- Needed: 80 a year, one for each end of a 34 kg camera buggy that runs beside footballers.
- Job: meet a leg, ball or wall before the axle does, and turn it aside.
- Datum: axle centre, with distances forward, across and up.
- Two posts carry it. Their front faces are 98 forward, 12 wide and centred 45 to each side. Each has two M4 threads, 3 and 15 up.
- Running straight, the tyres reach 95 forward. At full lock they sweep inward to 180 from the centreline.
- A head-on push of 500 N between the posts (the buggy stopped at 1.5 g) must leave no bend. A harder knock, or one on an end, may spoil this piece but not the axle.
- People touch it; rain and wet turf.

This is the piece that may be sacrificed, so it should be cheap and bend before the posts suffer. A strip of 5052-H32, 4 thick and 32 high, is cut by laser and bent twice. Over the 90 between the posts, 500 N gives 500 × 90/4 = 11,250 N mm on a section modulus of 85 mm³. That is 132 MPa, below a yield of about 190.

The front is flat for 220, then both ends turn back by 28° so that a leg or ball slides off. Overall it is 290 wide, which leaves about 35 each side to a tyre at full lock. Its face stands 102 forward, 7 ahead of the tyres when they run straight. The inside bend radius is 10, gentle enough for this temper. Four countersunk M4 holes keep the screw heads flush, and tumbling rounds the edges that people touch before the strip is anodised. Tumbling alone wouldn't make the ends safe, though: it only breaks the edges, and four square corners would still be hard points where a leg slides off. So the laser's outline gives each corner a radius of 8, which leaves the middle 16 of each end straight and the overall width as it is.

CAD program (CadQuery, mm):

```python
"""Bumper. The origin is the middle of its front face, 102 forward of the axle centre and 9 above it; x runs across, y up and z forward."""

import math
import cadquery as cq

BUMPER_Z = 9
BUMPER_H = 32
BUMPER_T = 4
BUMPER_FLAT, BUMPER_END, BUMPER_BEND, BUMPER_R = 220, 32, 28, 10
BUMPER_CORNER = 8  # in the laser's outline, where a leg slides off
POST_X, POST_SCREWS = 45, (BUMPER_Z - 6, BUMPER_Z + 6)
CLEAR = {2.5: 2.9, 3: 3.4, 4: 4.5, 5: 5.5, 6: 6.6, 10: 11}


def polar(r, angle, about=(0, 0)):
    return about[0] + r * math.cos(math.radians(angle)), about[1] + r * math.sin(math.radians(angle))


def both(half):
    """A symmetric outline from its right half."""
    return [*half, *[(-p[0], *p[1:]) for p in half[::-1]]]


def folded(half, leg, angle, r, t):
    """The sharp-cornered section of a sheet with both edges folded down: outside at v = 0, flat to 'half', then a bend and a straight leg."""
    inner, outer = (radius * math.tan(math.radians(angle / 2)) for radius in (r, r + t))
    top, under = (half + outer, 0), (half + inner, -t)
    return both([top, polar(outer + leg, -angle, top), polar(inner + leg, -angle, under), under])


result = (
    cq.Workplane("XZ")
    .polyline(folded(BUMPER_FLAT / 2, BUMPER_END, BUMPER_BEND, BUMPER_R, BUMPER_T))
    .close()
    .extrude(BUMPER_H / 2, both=True)
    # The bends, inside and then outside
    .edges("|Y and >>Z[-2]")
    .fillet(BUMPER_R)
    .edges("|Y and >Z")
    .fillet(BUMPER_R + BUMPER_T)
    # The only straight edges as short as the sheet is thick are the four corners of the ends
    .edges()
    .filter(lambda edge: edge.geomType() == "LINE" and edge.Length() < BUMPER_T + 1)
    .fillet(BUMPER_CORNER)
    # Clearance and countersinks for ISO 10642 screws
    .faces(">Z")
    .workplane(origin=(0, 0, 0))
    .pushPoints(both([(POST_X, z - BUMPER_Z) for z in POST_SCREWS]))
    .cskHole(CLEAR[4], 2.24 * 4, 90)
)
```
